- Replaceable gripping face for either jaw of a bench vise.
- Datum: the ledge it stands on and the flat seat behind it.
- The ledge is 5.5 mm deep and 100 mm long. The jaw behind rises 16.5 mm above it.
- The gripping face must lie 10 mm in front of the seat.
- Two M5 threads in the seat, 50 mm apart and 9 mm above the ledge, usable to 8.5 mm deep.
- Clamping force is about 12 kN, up to 17 kN when freshly greased; work is filed and hammered in the jaws.
- The face must be at least 45 HRC and hold rough work. Nothing may stand out from it.
- Two per vise, 8,000 a year.

Only the face needs hardness, so the plate is C45 with its face induction hardened, planned at 50 HRC. The back stays soft, which leaves tough steel behind the thin webs beside the screw heads.

It is sawn 100 mm long from 18 x 12 mm bright flat bar and milled on both sides to 10.4 mm, which leaves stock for grinding. Grooves 0.6 mm deep cross at right angles, each set at 45 degrees to the length, and leave a diamond grip. Face and back are ground after hardening, because hardening may bend the plate; 0.2 mm off each brings it to 10 mm. The grooves and countersinks are cut 0.2 mm deeper beforehand to allow for this.

Plain countersinks let the M5 heads lie 1 mm below the face. They open to 13.2 mm and leave 2.4 mm of plate on each side; M6 heads would leave 1.3 mm. M5 x 16 screws reach 7 mm into the jaw, short of the thread's end. The screws only hold the plate in place, since the seat takes the clamping force and the ledge takes blows from above.

CAD program (FreeCAD, mm):

```python
"""Jaw plate. The gripping face is z = 0; the plate's length lies along x."""

import math

import FreeCAD as App
import Part
from FreeCAD import Vector

JAW_W = 100
PLATE_T = 10
PLATE_H = 18
PLATE_SCREW_GAP, PLATE_SCREW_SUNK = 50, 1  # the heads lie below the teeth
PLATE_HOLE, PLATE_HEAD_D = 5.5, 11.2  # for ISO 10642 M5
PLATE_SINK = PLATE_HEAD_D + 2 * PLATE_SCREW_SUNK
TOOTH_GAP, TOOTH_DEPTH, GROOVES = 5, 0.6, 24  # diamond grip
plate_screws = (-PLATE_SCREW_GAP / 2, PLATE_SCREW_GAP / 2)

plate = Part.makeBox(JAW_W, PLATE_H, PLATE_T, Vector(-JAW_W / 2, -PLATE_H / 2, -PLATE_T))
for way in (1, -1):
    grooves = []
    for i in range(GROOVES):
        x = (i - (GROOVES - 1) / 2) * TOOTH_GAP / math.sqrt(2)
        vee = Part.makePolygon([
            Vector(x, -JAW_W, -TOOTH_DEPTH),
            Vector(x + 2 * TOOTH_DEPTH, -JAW_W, TOOTH_DEPTH),
            Vector(x - 2 * TOOTH_DEPTH, -JAW_W, TOOTH_DEPTH),
            Vector(x, -JAW_W, -TOOTH_DEPTH),
        ])
        groove = Part.Face(vee).extrude(Vector(0, 2 * JAW_W, 0))
        grooves.append(groove.rotated(Vector(0, 0, 0), Vector(0, 0, 1), 45 * way))
    plate = plate.cut(Part.makeCompound(grooves))

down = Vector(0, 0, -1)
for x in plate_screws:
    plate = plate.cut(Part.makeCone(PLATE_SINK / 2, 0, PLATE_SINK / 2, Vector(x, 0, 0), down))
    plate = plate.cut(Part.makeCylinder(PLATE_HOLE / 2, PLATE_T + 2, Vector(x, 0, 1), down))

result = plate
Part.show(result)
```
